A motor hangs under our wafer robot and turns with it. I need the housing between its plate and the robot's outer shaft.

Datum: the underside of a belt pulley, 14 mm thick, on the vertical axis. Your part is fixed under it, through its four 4.5 mm holes on a 36 mm circle, to M4 threads in the outer shaft above. The inner shaft, 20 mm thick, ends 31 mm down. The motor's shaft comes up to meet it and stands 32 mm above the motor's plate. A coupling, 32 mm across, joins them from 14 to 48 mm down; its two set screws, at 22.5 and 39.5 mm, must be reachable from the side. On the plate lie four M5 screw heads on a 70 mm circle.

From 12 to 20 mm down, a fixed plate surrounds you with a 104 mm hole. The motor's torque peaks at 10 N·m. In air; ten a year.

A round housing that turns inside a round hole is a lathe part. Aluminium 6061-T6 keeps the turning mass low.

The height of 66 mm is the 31 mm of inner shaft, the 32 mm of motor shaft and a 3 mm gap between them.

The outside is 100 mm, 2 mm clear of the fixed plate. The bore is 82 mm because the motor's screw heads reach 35 + 4.25 = 39.25 mm from the axis. That leaves a 9 mm wall, in which four M4 threads on a 91 mm circle hold the motor's plate, with 2.5 mm of metal on each side.

The 4 mm floor has a 22 mm hole for the shaft and four holes for the screws through the pulley. At 10 N·m each of these takes 10 / (4 × 0.018) = 140 N.

A 36 mm hole through both walls, centred 33 mm down, shows both set screws to the key.

The model, in OpenSCAD:

```openscad
// Turret cup, the way up it hangs: z = 0 lies on the motor's plate,
// and the floor is on top, against the pulley's underside at z = CUP_H.

$fn = 192;

CLEAR_M4 = 4.5;
OUTER_SHAFT_CIRCLE = 36;
INNER_SHAFT_D = 20;
CUP_D = 100;
CUP_BORE = 82;
CUP_H = 66;
CUP_FLOOR = 4;
CUP_CIRCLE = 91;
CUP_WINDOW_D = 36;
ROBOT_TAP_CUP = 11;  // depth
eps = 0.01;

// A bolt circle, straddling the axes unless a start angle is given.
module bolt_circle(d, count, start = undef) {
    first = is_undef(start) ? 180 / count : start;
    for (k = [0 : count - 1])
        rotate([0, 0, first + 360 * k / count])
            translate([d / 2, 0, 0])
                children();
}

difference() {
    cylinder(d = CUP_D, h = CUP_H);

    translate([0, 0, -eps])
        cylinder(d = INNER_SHAFT_D + 2, h = CUP_H + 2 * eps);

    translate([0, 0, -eps])
        cylinder(d = CUP_BORE, h = CUP_H - CUP_FLOOR + eps);

    bolt_circle(OUTER_SHAFT_CIRCLE, 4)
        translate([0, 0, -eps])
            cylinder(d = CLEAR_M4, h = CUP_H + 2 * eps);

    bolt_circle(CUP_CIRCLE, 4, start = 0)
        translate([0, 0, -eps])
            cylinder(d = 4, h = ROBOT_TAP_CUP + eps);

    // lets a key reach the coupling
    translate([0, 0, CUP_H / 2])
        rotate([90, 0, 0])
            cylinder(d = CUP_WINDOW_D, h = 2 * CUP_D, center = true);
}
```
